In a suction pool cleaner a loose wedge rocks about its round nose and shuts two drive tubes in turn, ten closures a second. This part houses the wedge and holds the tubes. Measure from the nose's axis, along the tubes. The wedge has a nose of radius 6.75, is 49.6 wide at the nose and 50.4 near its back end, reaches 81.8 back, has faces at 12.5° to its middle, and must rock about 9.7° each way. Behind it a loose baffle, which the housing holds in the chamber's mouth, has its face 83.7 from the axis and keeps the nose in place with 1.9 of end play. The tubes are PVC, 32 mm outside and 29 inside, 50 apart, with their ends 25 in front of the axis; they stay in for good. Behind, a PVC housing joins on for good at a plane 93 back, nearly square to the tubes, with a lip 12 long and 1.1 thick that enters this part along its roof and sides; the lip runs out down the sides, and the floor has none. Suction reaches 0.3 bar, in chlorinated water and sun. The yearly need is 40,000.

Both neighbours are PVC and never come off, so I mould this in PVC and cement all three joints. The tube sockets are 22 mm deep and close from 32.3 to 31.9 mm, so the tube wedges at the root while the cement sets.

Roof and floor of the chamber are the seats, flat and at 22° to the middle: the wedge's 12.5° plus its swing. They run into a recess of radius 7, which leaves the nose 0.25 mm of play. The recess is open to the rear, so it replaces a pin only together with the baffle behind the wedge. Each tube's bore runs on at a shallow angle through its seat and cuts a long oval port there. The chamber is about 51 mm wide there and the port 27, so a ledge of some 12 mm stays on either side for the wedge to close on.

The mould opens sideways in two halves. One core from the mouth forms the chamber with both seats, and two pins form sockets and ports. A web and cross ribs tie the sockets together.

The part in FreeCAD (millimetres):

```python
"""Valve body. x, or u, runs along the tubes from the chamber toward the sockets; z, or v, is square to it. The nose's axis lies at x = 124, z = 0."""

import math
import FreeCAD as App
import Part
from FreeCAD import Vector

LEAN, AXIS_Z = 25, 76  # the tubes' angle to the pool's floor, and the height of their middle line over the housing's origin
WALL, DRAFT, LEAD_IN = 2.5, 1, 0.6
TUBE_PITCH = 50
SOCKET_R = 19.8
SOCKET_DEPTH, SOCKET_MOUTH_D, SOCKET_ROOT_D = 22, 32.3, 31.9  # solvent sockets for 32 mm tube, depth and mouth to ISO 727; the tube wedges in the root
CEMENT_GAP = 0.1
BORE_R = 15.2
RIB_T, RIB_INSET, WEB_BLEND = 2.6, 0.25, 2.5
SILL_X = 47
MOUTH_X, MOUTH_Z, MOUTH_TILT = 51, 47, 29
PIVOT_U, NOSE_R, SEAT_ANGLE, CHAMBER_W, CHAMBER_EDGE, CHAMBER_L = 124, 10, 22, 58, 4.5, 115
RECESS_R, RECESS_W, RECESS_TAPER, RECESS_EDGE = 7, 50.4, 0.75, 1
LAP, LAP_T = 12, 1.1  # length and thickness of the housing's lip, which is cemented into the chamber's mouth
HEAD_MOUTH_U, HEAD_KNEE_U, HEAD_TOE_U, HEAD_TOE_R, HEAD_KNEE_R, SOCKET_BLEND = 171, 106, 50, 10.5, 300, 1.5
HEAD_RIBS = (139.5, 149.5, 159.5)


def sin(angle):
    return math.sin(math.radians(angle))


def cos(angle):
    return math.cos(math.radians(angle))


def tan(angle):
    return math.tan(math.radians(angle))


def tilted(x, z, angle):
    """A place in the XZ plane, turned about Y."""
    return App.Placement(Vector(x, 0, z), App.Rotation(Vector(0, 1, 0), angle))


TUBES = tilted(0, AXIS_Z, -LEAN)  # this part's place in the housing's axes, in which the mouth is given
MOUTH = tilted(MOUTH_X, MOUTH_Z, 90 - MOUTH_TILT)
BOTH_TUBES = (Vector(0, 0, TUBE_PITCH / 2), Vector(0, 0, -TUBE_PITCH / 2))
TUBE_U = HEAD_MOUTH_U - SOCKET_DEPTH


def front(place):
    """The room in front of a plane, on the side of the place's z."""
    size = 400
    return Part.makeBox(size, size, size, Vector(-size / 2, -size / 2, 0)).transformed(place.toMatrix())


def outline(corners):
    """A flat face in the XZ plane through corners (a, b) or (a, b, radius)."""
    points = [Vector(corner[0], 0, corner[1]) for corner in corners]
    starts, ends, arcs = [], [], []
    for i, corner in enumerate(corners):
        point = points[i]
        if len(corner) == 2:
            starts.append(point)
            ends.append(point)
            arcs.append(None)
            continue
        radius = corner[2]
        back = (points[i - 1] - point).normalize()
        ahead = (points[(i + 1) % len(points)] - point).normalize()
        inward = (back + ahead).normalize()
        half = back.getAngle(ahead) / 2
        start = point + back * (radius / math.tan(half))
        end = point + ahead * (radius / math.tan(half))
        middle = point + inward * (radius / math.sin(half) - radius)
        starts.append(start)
        ends.append(end)
        arcs.append(Part.Arc(start, middle, end).toShape())
    edges = []
    for i, arc in enumerate(arcs):
        if arc:
            edges.append(arc)
        edges.append(Part.makeLine(ends[i], starts[(i + 1) % len(starts)]))
    return Part.Face(Part.Wire(edges))


def turned(corners):
    """A round body about X: corners are (u, r)."""
    return outline(corners).revolve(Vector(0, 0, 0), Vector(1, 0, 0), 360)


def wedge(nose, angle, length, y):
    """A wedge's side: a round nose about the Y axis, and two flanks that open toward -x."""
    tip_x, tip_z = nose * sin(angle), nose * cos(angle)
    back = nose / cos(angle) + length * tan(angle)
    flanks = Part.makePolygon([Vector(tip_x, y, tip_z), Vector(-length, y, back), Vector(-length, y, -back), Vector(tip_x, y, -tip_z)])
    arc = Part.Arc(Vector(tip_x, y, -tip_z), Vector(nose, y, 0), Vector(tip_x, y, tip_z))
    return Part.Wire(flanks.Edges + [arc.toShape()])


def web(start, end, radius, thick=WALL):
    """The web between two round sockets of that radius, which blends into both."""
    inner = radius - RIB_INSET
    side = thick / 2 + WEB_BLEND
    lean = math.degrees(math.asin(side / (inner + WEB_BLEND)))
    height = TUBE_PITCH / 2 - (inner + WEB_BLEND) * cos(lean)
    low = (thick / 2, height)
    middle = (side + WEB_BLEND * cos(135 + lean / 2), height + WEB_BLEND * sin(135 + lean / 2))
    high = (inner * sin(lean), TUBE_PITCH / 2 - inner * cos(lean))

    def at(point, y, z):
        return Vector(start, y * point[0], z * point[1])

    def blend(first, last, y, z):
        return Part.Arc(at(first, y, z), at(middle, y, z), at(last, y, z)).toShape()

    section = Part.Wire([
        Part.makeLine(at(low, 1, -1), at(low, 1, 1)),
        blend(low, high, 1, 1),
        Part.makeLine(at(high, 1, 1), at(high, -1, 1)),
        blend(high, low, -1, 1),
        Part.makeLine(at(low, -1, 1), at(low, -1, -1)),
        blend(low, high, -1, -1),
        Part.makeLine(at(high, -1, -1), at(high, 1, -1)),
        blend(high, low, 1, -1),
    ])
    return Part.Face(section).extrude(Vector(end - start, 0, 0))


def ribs(places, low, high, radius):
    """Cross ribs from v = low to high, flush with round sockets of that radius."""
    depth = radius - RIB_INSET
    root = RIB_T / 2
    tip = root - depth * tan(DRAFT)
    bodies = []
    for u in places:
        corners = [(u - root, 0), (u - tip, -depth), (u + tip, -depth), (u + root, 0), (u + tip, depth), (u - tip, depth), (u - root, 0)]
        section = Part.Face(Part.makePolygon([Vector(x, y, low) for x, y in corners]))
        bodies.append(section.extrude(Vector(0, 0, high - low)))
    return bodies


def socket(mouth, floor):
    """Corners of a tube's solvent socket, from its mouth to its shoulder."""
    way, wide = math.copysign(1, mouth - floor), SOCKET_MOUTH_D / 2
    return [(mouth, 0), (mouth, wide + LEAD_IN), (mouth - way * LEAD_IN, wide), (floor, SOCKET_ROOT_D / 2), (floor, BORE_R)]


def long_edges(chamber):
    """The edges where a chamber's flat sides meet its roof, nose and floor."""
    sides = [face for face in chamber.Faces if isinstance(face.Surface, Part.Plane) and abs(face.Surface.Axis.y) > 0.99]
    return [edge for face in sides for edge in sorted(face.Edges, key=lambda e: e.CenterOfMass.x)[1:]]


def chamber_outside():
    """The valve chamber from its mouth to its nose, along the tubes."""
    half = CHAMBER_W / 2
    shrink = half * tan(DRAFT)
    length = CHAMBER_L + shrink * sin(SEAT_ANGLE)  # keeps the flanks equally long; their far ends fall away at the mouth
    sections = [
        wedge(NOSE_R - shrink, SEAT_ANGLE, length, -half),
        wedge(NOSE_R, SEAT_ANGLE, CHAMBER_L, 0),
        wedge(NOSE_R - shrink, SEAT_ANGLE, length, half),
    ]
    chamber = Part.makeLoft(sections, True, True).translated(Vector(PIVOT_U, 0, 0))
    chamber = chamber.makeFillet(CHAMBER_EDGE, long_edges(chamber))
    return chamber.common(front(TUBES.inverse() * MOUTH))


def chamber_inside(grow, end=CHAMBER_L):
    """The wedge's room, grown on all sides, to end beyond the mouth. Roof and floor are the seats; the sides taper both upward and along the tubes."""
    slant = (90 - LEAN) / 2
    taper = tilted(PIVOT_U, 0, -slant)
    reach, half = 2 * CHAMBER_L, RECESS_W / 2 + grow
    wider = reach * tan(RECESS_TAPER)
    chamber = Part.Face(wedge(RECESS_R + grow, SEAT_ANGLE, CHAMBER_L, -CHAMBER_W)).extrude(Vector(0, 2 * CHAMBER_W, 0))
    chamber = chamber.translated(Vector(PIVOT_U, 0, 0))
    corners = [(-reach, -half - wider), (reach, wider - half), (reach, half - wider), (-reach, half + wider), (-reach, -half - wider)]
    sides = Part.Face(Part.makePolygon([Vector(x, y, -reach) for x, y in corners])).extrude(Vector(0, 0, 2 * reach))
    chamber = chamber.common(sides.transformed(taper.toMatrix()))
    chamber = chamber.makeFillet(RECESS_EDGE + grow, long_edges(chamber))
    if end < CHAMBER_L:
        chamber = chamber.cut(front(TUBES.inverse() * MOUTH * App.Placement(Vector(0, 0, end), App.Rotation())))
    return chamber


def lap(gap):
    """The room of the lip by which the housing enters the valve body, along the tubes; it is cut off before the floor."""
    lip = chamber_inside(LAP_T + gap, LAP + gap)
    return lip.cut(front(TUBES.inverse() * tilted(SILL_X - 1 + gap, MOUTH_Z, 90 - 2 * DRAFT)))


def touches(shape, edge):
    """Whether an edge's middle lies on a solid's skin."""
    middle = edge.valueAt((edge.FirstParameter + edge.LastParameter) / 2)
    return shape.Shells[0].distToShape(Part.Vertex(middle))[0] < 0.01


def valve_skin():
    """The valve body's outside, as one solid: the chamber, two sockets and their ribs."""
    chamber = chamber_outside()
    tube = turned([(HEAD_TOE_U, 0), (HEAD_TOE_U, HEAD_TOE_R), (HEAD_KNEE_U, SOCKET_R, HEAD_KNEE_R), (HEAD_MOUTH_U, SOCKET_R - 0.1, 0.6), (HEAD_MOUTH_U, 0)])
    tubes = [tube.translated(place) for place in BOTH_TUBES]
    skin = chamber.fuse(tubes).removeSplitter()
    seams = [edge for edge in skin.Edges if touches(chamber, edge) and any(touches(t, edge) for t in tubes)]
    skin = skin.makeFillet(SOCKET_BLEND, seams)
    skin = skin.fuse(ribs(HEAD_RIBS, -TUBE_PITCH / 2, TUBE_PITCH / 2, SOCKET_R)).removeSplitter()
    return skin.fuse(web(PIVOT_U, HEAD_RIBS[-1], SOCKET_R)).removeSplitter()


def valve_bores():
    """Both sockets and their bores, each of which cuts its seat in an oval port."""
    slope = (SOCKET_R - HEAD_TOE_R) / (HEAD_KNEE_U - HEAD_TOE_U)
    knee_r = BORE_R - 0.6
    bore = turned([*socket(HEAD_MOUTH_U, TUBE_U), (HEAD_TOE_U + (knee_r + WALL - HEAD_TOE_R) / slope, knee_r, HEAD_KNEE_R), (HEAD_TOE_U, HEAD_TOE_R - WALL), (HEAD_TOE_U, 0)])
    return [bore.translated(place) for place in BOTH_TUBES]


valve = valve_skin()
valve = valve.cut(chamber_inside(0))
valve = valve.cut(lap(CEMENT_GAP))
for bore in valve_bores():
    valve = valve.cut(bore)

result = valve.removeSplitter()
Part.show(result)
```
